A polisher's platen turns on one large bearing above a worm reducer. This part holds the bearing. Heights are from the reducer's top; angles start at the machine's right.

- Reducer: spigot 200×4 mm, six M12 on 240 mm from 0°. A 70 mm shaft turns in the middle.
- Four posts with M12 threads meet the part at height 75 mm, on 570 mm, from 0°.
- Bearing: 360 mm outside, 25 mm wide, underside at 80 mm. Only its outer ring, beyond 340 mm, may be touched.
- A 316 mm clamp turns below it, down to 68 mm; its screw heads, within 283 mm, reach down to 60 mm.
- Above, twelve M8 on 388 mm, from 0°, hold a ring.
- Grease reaches the bearing's mid-height from a nipple at −75°.
- Load: 7.6 kN thrust, about 3.4 kN weight, 0.68 kN·m tilt.
- Slings lift the drive by this part and, at the motor's end, by the drive's base; by this part alone it would tip.
- Room: deck at 119 mm, side plates 347 mm from the axis.
- 40 a year.

The load has to spread from a 360 mm bearing to a narrower reducer and to posts that stand further out. A cone with a wide rim does this in one piece, so I cast it in iron. At 40 a year a wooden pattern pays, as a foam one is lost with each pour. The casting is stress relieved before it is turned, so the bores stay round.

The cone's wall is 22 mm thick and clears the turning clamp by 12 mm. The rim is 30 mm thick and 630 mm across, to cover the posts.

The 200.04 mm register and the 360.04 mm bearing bore are turned true to each other, as they line up reducer and platen. The bearing's pocket is 25 mm deep, and its ledge starts at 340 mm, so the inner ring runs free.

The grease way is drilled radially at −75°, midway between two M8 holes that it would otherwise cut. Four 60 mm holes in the rim take the slings. Sharp edges can cut a textile sling, so the holes are rounded to 10 mm above and below, and so are the rim's outer edges, over 176 mm beside each hole. Rounded all the way, the rim would lose part of the seats of the nipple and the posts. The posts' screw heads are sunk 13 mm.

The model, in OpenSCAD:

```openscad
// Fixed seat.

$fn = 96;

BASE_Z = 420;
REDUCER_H = 220;
REDUCER_TOP_R = 120;
PROP_R = 285;
PROP_SINK = 13;
SEAT_Z = BASE_Z + REDUCER_H;
RIM_Z = 715;
RIM_T = 30;
RIM_R = 315;
SLING_R = 262;
SLING_HOLE = 60;
SLING_ROUND = 10;  // radius of the edges that a sling bears on
SLING_ARC = 32;  // degrees of the rim's edge that are rounded beside each hole
RACE_Z = 720;  // underside of the crossed roller bearing
SEAT_REGISTERS = [200.04, 360.04];  // both H7: for the reducer's spigot and the bearing
GREASE_ANGLE = -75;
GREASE_WAY = [[8.8, 85], [6, 136]];  // from the rim's edge to the bearing; each step's diameter and depth
OUTER_CLAMP_R = 194;
CLEAR_12 = 13.5;  // clearance hole for M12
G_EIGHTH = 9.728;
ROLLER_B = 25;  // width
eps = 0.01;

rim = RIM_Z - SEAT_Z;
top = RIM_Z + RIM_T - SEAT_Z;
race = RACE_Z - SEAT_Z;
register = SEAT_REGISTERS[0] / 2;
bore = SEAT_REGISTERS[1] / 2;

// The arc that rounds corner p between its neighbours a and b.
function fillet(a, p, b, radius, steps = 8) =
    let (
        u = (a - p) / norm(a - p),
        v = (b - p) / norm(b - p),
        half = acos(u * v) / 2,
        centre = p + (u + v) / norm(u + v) * radius / sin(half),
        from = p + u * radius / tan(half) - centre,
        start = atan2(from[1], from[0]),
        sweep = -sign(cross(u, v)) * (180 - 2 * half)
    )
    [for (i = [0:steps])
        centre + radius * [cos(start + sweep * i / steps), sin(start + sweep * i / steps)]];

module bolt_circle(radius, count, start = 0) {
    for (k = [0:count - 1])
        rotate(start + 360 * k / count) translate([radius, 0]) children();
}

module holes(radius, count, diameter, bottom, end, start = 0) {
    translate([0, 0, bottom])
        linear_extrude(end - bottom)
            bolt_circle(radius, count, start) circle(d = diameter);
}

module body() {
    section = [
        [60, 5], [register, 5], [register, 0], [155, 0],
        each fillet([155, 0], [205, rim], [RIM_R, rim], 10),
        [RIM_R, rim], [RIM_R, top], [bore + 1, top],
        [bore, top - 1], [bore, race], [170, race],
        each fillet([170, race], [170, 62], [142, 20], 10),
        each fillet([170, 62], [142, 20], [60, 20], 10),
        [60, 20]
    ];
    rotate_extrude($fn = 240) polygon(section);
}

// Section of a cut through the rim that leaves both edges round; each value is a radius.
function rounded_cut(open, edge, metal) =
    let (low = rim - eps, high = top + eps)
    [
        [open, low],
        each fillet([metal, low], [edge, low], [edge, high], SLING_ROUND),
        each fillet([edge, low], [edge, high], [metal, high], SLING_ROUND),
        [open, high]
    ];

module sling_holes() {
    bolt_circle(SLING_R, 4, 45)
        rotate_extrude() polygon(rounded_cut(0, SLING_HOLE / 2, SLING_HOLE));
    bolt_circle(0, 4, 45 - SLING_ARC / 2)  // the rim stays square at the nipple and the posts
        rotate_extrude(angle = SLING_ARC, $fn = 480)
            polygon(rounded_cut(RIM_R + 1, RIM_R + eps, SLING_R));
}

module grease_way() {
    rotate([0, 0, GREASE_ANGLE])
        translate([RIM_R, 0, race + ROLLER_B / 2])
            rotate([0, -90, 0]) {
                for (step = [[G_EIGHTH, 9], each GREASE_WAY])  // G1/8 for the nipple
                    translate([0, 0, -eps]) cylinder(d = step[0], h = step[1] + eps);
                translate([0, 0, GREASE_WAY[0][1]])  // the larger drill's point
                    cylinder(d1 = GREASE_WAY[0][0], d2 = 0, h = 0.3 * GREASE_WAY[0][0]);
            }
}

difference() {
    body();
    holes(REDUCER_TOP_R, 6, CLEAR_12, -eps, 20 + eps);
    holes(PROP_R, 4, CLEAR_12, rim - eps, top + eps);
    holes(PROP_R, 4, 20, top - PROP_SINK, top + eps);
    holes(OUTER_CLAMP_R, 12, 8, top - 20, top + eps);
    sling_holes();
    grease_way();
}
```
